- Holds three inductive sensors around the turning targets of a tool changer, at the outer end of a fixed tube.
- Datum: the tube's end face; outward is plus. Tube: 91.9 mm outside, 80 mm bore.
- Sensors: M12 × 1, flush type, 4 mm range, one row at 13, 36 and 59 mm, pointing at the axis. Nuts 17 mm across flats.
- Targets: 10 mm thick, sweeping 72 mm diameter at those places. They also slide 115 mm into the tube.
- Timing: a fitter locks each target with its edge at the sensor. Its set screw then points 101°, 79° and 101° round from the sensors, anticlockwise seen from the gearbox, and must be reached with a key.
- Lid: flat disc at 77 mm, removable.
- Coolant splashes the outside; the load is only the sensors and their cables.
- Build rate: 300 a year.

I turn the head from S235 as a plain sleeve, 103 mm outside and 91 mm long. Its 92 mm mouth slips 14 mm over the tube, up to a step, and three M5 set screws hold it. Beyond the step the bore is 84 mm, which leaves the targets 6 mm all round.

The sensors need a flat seat for their nuts. One flat, 49 mm from the axis and 70 mm long, serves all three and leaves 7 mm of wall for their threads. Screwed in until their faces stand 38 mm from the axis, they pass the targets at 2 mm, half their range.

Three 8 mm holes lie where the targets' set screws point when their edges are at the sensors. The fitter can therefore turn a target to its switching point and lock it there through the wall, with the sensor in place. Left open, the holes would let splashes in. In service the head stands above the gearbox, and the coolant would run down the tube and collect there. I therefore close each one with a flanged nitrile plug for an 8 mm hole, its stem no longer than the 9.5 mm wall, pushed in once the targets are locked. It pulls out again when a target has to be reset. Each head takes three, so 900 are needed a year. The parts list still lacks them, and they must be added to it before the head is made.

The 9.5 mm wall also takes three M4 threads in its end for the lid. The finished head is blackened.

CAD program (build123d, mm):

```python
"""Sensor head. z runs toward the gearbox: the tube's end face, the brief's datum, is at z = -206, and outward is toward -z. The sensors lie on +x."""

import math
from build123d import *

GRIP_SWING = 60
TUBE_D = 92
TUBE_Y = (-206, -10)
HEAD_D, HEAD_BORE, HEAD_Y, HEAD_FLAT, HEAD_SCREW_Y, HEAD_SCREWS = 103, 84, (-283, -192), 49, -198, range(62, 360, 120)
LID_SCREW_R = 47
LID_SCREWS = range(78, 360, 120)
SENSOR_Y = (-219, -242, -265)
TARGET_R = 36
TARGET_W = 14
TARGET_HALF = math.degrees(math.asin(TARGET_W / 2 / TARGET_R))
TARGET_EDGES = [(GRIP_SWING - 1, TARGET_HALF), (1, -TARGET_HALF), (2, TARGET_HALF)]  # timed by an edge: grip and home come on 1 degree before the arm is there, brake goes off 2 before home
PITCHES = {4: 0.7, 5: 0.8, 6: 1, 8: 1.25, 10: 1.5, 12: 1.75}
HEAD = [HEAD_Y[0], (HEAD_D, HEAD_Y[1])], [HEAD_Y[0], (HEAD_BORE, TUBE_Y[0]), (TUBE_D, HEAD_Y[1])]


def contour(steps, way=1):
    """(radius, z) along a stepped outside (way 1) or bore (way -1), its sharp corners chamfered."""
    points, z, steps = [], steps[0], steps[1:]
    for k, (d, end, *edge) in enumerate(steps):
        drops = [way * (d - steps[n][0]) / 2 if 0 <= n < len(steps) else 9 for n in (k - 1, k + 1)]
        first, last = [min(edge[0] if edge else 0.5, drop) if drop > 0.45 else 0 for drop in drops]
        points += [(d / 2 - way * first, z), (d / 2, z + first), (d / 2, end - last), (d / 2 - way * last, end)]
        z = end
    return [p for k, p in enumerate(points) if k == 0 or math.dist(p, points[k - 1]) > 1e-6]


def revolved(points):
    with BuildPart() as body:
        with BuildSketch(Plane.XZ):
            Polygon(*points, align=None)
        revolve(axis=Axis.Z)
    return body.part


def solid_of(points):
    return revolved([(0, points[0][1]), *points, (0, points[-1][1])])


def turned(outside, bore=None):
    return solid_of(contour(outside)) - solid_of(contour(bore, -1)) if bore else solid_of(contour(outside))


def drill(d, deep):
    """A hole from z = 0 downward at each current location."""
    Cylinder(d / 2, deep, align=(Align.CENTER, Align.CENTER, Align.MAX), mode=Mode.SUBTRACT)


def tap(d, deep):
    drill(d, deep)
    drill(d - PITCHES[d], deep + 2 * PITCHES[d])


def circle_of(r, angles, z, centre=(0, 0)):
    """Places on a bolt circle for screws that go in toward +z; the angles run anticlockwise as seen on their heads."""
    return [Pos(*centre) * Rot(0, 0, -a) * Pos(r, 0, z) * Rot(180, 0, 0) for a in angles]


def spokes(r, angles, z):
    """Places round the z axis that look outward."""
    return [Rot(0, 0, -a) * Pos(r, 0, z) * Rot(0, 90, 0) for a in angles]


RIGHT = Rot(0, 90, 0)
HEAD_TAPS, LID_TAPS = spokes(HEAD_D / 2, HEAD_SCREWS, HEAD_SCREW_Y), circle_of(LID_SCREW_R, LID_SCREWS, HEAD_Y[0])
SENSOR_SEATS = [Pos(HEAD_FLAT, 0, y) * RIGHT for y in SENSOR_Y]
TIMING_HOLES = [spokes(HEAD_D / 2, [270 - half], y)[0] for y, (_, half) in zip(SENSOR_Y, TARGET_EDGES)]

with BuildPart() as head:
    add(turned(*HEAD))
    with Locations(SENSOR_SEATS[1]):
        Box(SENSOR_Y[0] - SENSOR_Y[2] + 24, 50, 5, align=(Align.CENTER, Align.CENTER, Align.MIN), mode=Mode.SUBTRACT)
    with Locations(*SENSOR_SEATS):  # M12 x 1
        drill(12, 10)
    with Locations(*TIMING_HOLES):  # a key reaches a flag's set screw while its edge is at the sensor; a nitrile plug then closes the hole
        drill(8, 12)
    with Locations(*HEAD_TAPS):
        drill(5, 8)
    with Locations(*LID_TAPS):
        tap(4, 9)

result = head.part
```
